We need the larger of two crossed pins in a universal joint that carries 2.5 kN, push and pull, while rocking a few degrees at up to 1 Hz.

From the joint's centre outward on each side:
- 0 to 19 mm: a steel cross with a 16.00 mm bore, in which the pin must sit tight.
- 19 to 33 mm: a sintered bronze bush with a 16.05 mm bore, in which it turns. Half the load acts here, about 26 mm out.
- 33 mm: the outer face of the fork's lug. Beyond it is free.

The second pin, 10.02 mm in diameter, crosses at the centre at right angles and is pressed into the same cross; it has to pass through this one. The pin must not creep out if its fit ever loosens. 20 a year.

One ground diameter does both jobs: 16.02 mm is a 0.02 mm press in the cross and leaves 0.03 mm to run in the bushes. The pin is turned from 42CrMo4, then hardened and ground so that the bronze runs on a hard, smooth face.

At the face of the cross the bending moment is 1250 N × 7 mm = 8.8 N m, which gives 22 MPa. The weak section is the 10.5 mm cross hole at the middle, but there the pin is held along 38 mm of pressed bore. The hole leaves 0.24 mm around the second pin, so only the cross locates that one.

Circlip grooves, 15.2 mm in diameter and 1.1 mm wide, start 33.1 mm from the centre, just outside the lugs and clear of the loaded length. The pin is 74 mm long, which leaves 2.8 mm beyond each groove, and 1 mm chamfers lead it into the press.

CAD program (CadQuery, mm):

```python
"""Pitch pin."""

import cadquery as cq

LUG_OUT = 33
PITCH_D = 16
YAW_D = 10
PRESS = 0.02
PIN_L, PIN_GROOVE_AT, PIN_GROOVE_W, PIN_GROOVES = 74, LUG_OUT + 0.1, 1.1, {PITCH_D: 15.2, YAW_D: 9.6}  # grooves for DIN 471
PIN_EYE = YAW_D + 0.5

d = PITCH_D

groove = (
    cq.Workplane("XY", origin=(0, 0, PIN_GROOVE_AT))
    .circle((d + 1) / 2)
    .circle(PIN_GROOVES[d] / 2)
    .extrude(PIN_GROOVE_W)
)
eye = cq.Workplane("YZ").circle(PIN_EYE / 2).extrude(d, both=True)

pin = (
    cq.Workplane("XY")
    .circle((d + PRESS) / 2)
    .extrude(PIN_L / 2, both=True)
    .faces("<Z or >Z")
    .edges()
    .chamfer(1)
    .cut(groove)
    .cut(groove.mirror("XY"))
    .cut(eye)
)

result = pin
```
